Eight parallel pistons hang on one bar in a hand-held electronic pipette; each draws 10 µL within a 12.7 mm upward stroke, with about a tenth to spare, and may sweep at most 0.01 µL per 0.01 mm motor step. Measured down from the bar's top face, where the piston hangs, it passes a 1.35 mm hole in the bar, a 1.2 mm guide and a stationary O-ring (1 mm bore, 1 mm cord, 2.8 mm gland), whose lower side is 36.1 mm down at the top of the stroke, while the bore's end comes as near as 37.3 mm at the bottom; above the face, a spring finger lying 0.55 mm up must be bent up by 0.25 mm, and 1.5 mm is free round the piston's axis. Seal drag is estimated at up to 0.7 N, splashed pistons are taken out and autoclaved at 121 °C, and 48,000 are needed a year.

The motor step limits the area to 0.01 µL / 0.01 mm = 1 mm². A diameter of 1.05 mm gives 0.866 mm², so a step sweeps 0.0087 µL and the full stroke 11.0 µL.

The O-ring stands still, so the shank is plain. It leaves (2.8 - 1.05) / 2 = 0.875 mm for the 1 mm cord, which seals by that squeeze. At 37 mm long, the piston keeps its full diameter 0.5 mm past the ring at the top of the stroke and stops 0.3 mm short of the bore's end at the bottom. The tip narrows toward 0.75 mm over 0.4 mm, but the ring's bore is 1 mm only while the ring is free. In the 2.8 mm gland the 3 mm ring keeps its volume, so its cord swells to about 1.08 mm and its bore closes to 2.8 - 2 × 1.08 = 0.64 mm. Left sharp, the tip's end edge would thus be 0.11 mm too wide to clear the rubber and could cut it. So it has a 0.2 mm radius, polished after the shank is ground: the flat inside it is only 0.47 mm across and enters the closed bore, and the rubber rides up the round.

The head is 2 mm across, to sit over the 1.35 mm hole, and 0.8 mm high, to bend the finger by 0.25 mm. It takes only 2.3 mm³ / 0.866 mm² = 2.7 mm of wire, which suits cold heading at 48,000 a year. The shank is then ground for the seal. Stainless 316 stands the autoclave.

CAD program (CadQuery, mm):

```python
"""Piston."""

import cadquery as cq

PISTON_D, PISTON_L, PISTON_HEAD_D, PISTON_HEAD_H = 1.05, 37, 2, 0.8
PISTON_TIP_R = 0.2  # polished, so that the tip opens the O-ring without cutting it

r, head = PISTON_D / 2, PISTON_HEAD_D / 2

result = (
    cq.Workplane("XZ")
    .polyline(
        [
            (0, -PISTON_L),
            (r - 0.15, -PISTON_L),
            (r, 0.4 - PISTON_L),
            (r, 0),
            (head, 0),
            (head, PISTON_HEAD_H - 0.2),
            (head - 0.3, PISTON_HEAD_H),
            (0, PISTON_HEAD_H),
        ]
    )
    .close()
    .revolve(360, (0, 0, 0), (0, 1, 0))
    .faces("<Z")
    .edges()
    .fillet(PISTON_TIP_R)
)
```
